- Three cells in a moulded insulator hold the bare phase joints of a 690 V busbar plug. They stay live when the switch above is off. This part closes them from above, against fingers and dropped screws.
- Datum: the middle of the four fixing points, level with the cells' upper edges.
- Fixing points: bosses 7.6 mm across for 3.5 mm tapping screws, at x = ±85.5, y = ±52.5.
- Cell walls to cover: x = ±28.5 and ±85.5, y = -80.5 and 79, each about 1.6 mm thick at the top. The joints' screw heads end 2.5 mm below. The wall at y = -80.5 has a notch 28 mm wide and 15 mm deep for each phase bar; the bar fills the lowest 5 mm of it.
- Fitting: it comes in after the phase bars, from above, between their upper ends at y = -52.5 and a steel partition at y = 129.5. Then it slides toward -y.
- Surroundings: indoor air, about 60 °C in the box.
- Quantity: 2,000 a year.

But for the bars' notches, the cell walls all end at one height, so a flat sheet closes them from above. The 10 mm that stays open over each bar is too low for a 12 mm finger to pass. I cut it from 2 mm flame-retardant polycarbonate with a steel-rule die, which suits 2,000 a year and spares an injection mould. The sheet is clear, so the joints can be checked through it.

It measures 183 x 163.5 mm. Along x it reaches 6 mm past the screws, which covers the bosses and leaves 3.75 mm of sheet outside each hole. Along y it reaches 2 mm past the middle of the end walls. At 163.5 mm it still passes the 182 mm between the bars' ends and the partition.

The two inner walls support it as well, so the sheet spans only about 55 mm from wall to wall. Its flat underside stays 2.5 mm above the screw heads.

The four holes are 4.5 mm, which gives the 3.5 mm screws 0.5 mm of play all round. The corners have a 3 mm radius.

The part in build123d (millimetres):

```python
"""Plug lid. Shuts the phase cells, where the plug's bare joints stay live with the switch open.
The brief's datum lies at x = 36, y = 152.5, z = 0 here; the axes point the same way."""

from build123d import *

CLEAR = {3.5: 4, 5: 5.5, 6: 6.6, 8: 9, 10: 11}
SWITCH_X = 36
POLE = 57
PHASE_BARRIERS_X = [SWITCH_X + k * POLE / 2 for k in (-3, -1, 1, 3)]
PHASE_BARRIER_Y = (59, 231.5)
LID_SCREWS, LID_LAP, LID_T = [(x, y) for x in PHASE_BARRIERS_X[::3] for y in (100, 205)], (6, 2), 2
LINK_REST_Y = 72
ADD = Mode.ADD
CUT = Mode.SUBTRACT
WAY = {"X": (1, 0, 0), "Y": (0, 1, 0), "Z": (0, 0, 1)}


def grown(span, by):
    return span[0] - by, span[1] + by


def corners(u, v):
    return [(u[0], v[0]), (u[1], v[0]), (u[1], v[1]), (u[0], v[1])]


def square_to(axis, at):
    return {"X": Plane.YZ.offset(at), "Y": Plane.XZ.offset(-at), "Z": Plane.XY.offset(at)}[axis]


def prism(axis, points, span, radii=(), mode=ADD):
    """An outline with a radius at each corner, extruded along the axis."""
    with BuildSketch(square_to(axis, min(span))) as outline:
        Polygon(*points, align=None)
        for point, radius in zip(points, radii):
            if radius:
                fillet(outline.vertices().sort_by_distance((*point, 0))[0], radius)
    extrude(outline.sketch, abs(span[1] - span[0]), dir=WAY[axis], mode=mode)


def holes(axis, points, d, span):
    with BuildSketch(square_to(axis, min(span))) as circles:
        with Locations(*points):
            Circle(d / 2)
    extrude(circles.sketch, abs(span[1] - span[0]), dir=WAY[axis], mode=CUT)


with BuildPart() as lid:
    prism("Z", corners(grown(PHASE_BARRIERS_X[::3], LID_LAP[0]), grown((LINK_REST_Y, PHASE_BARRIER_Y[1]), LID_LAP[1])), (0, LID_T), [3] * 4)
    holes("Z", LID_SCREWS, CLEAR[3.5] + 0.5, (0, LID_T))

result = lid.part
```
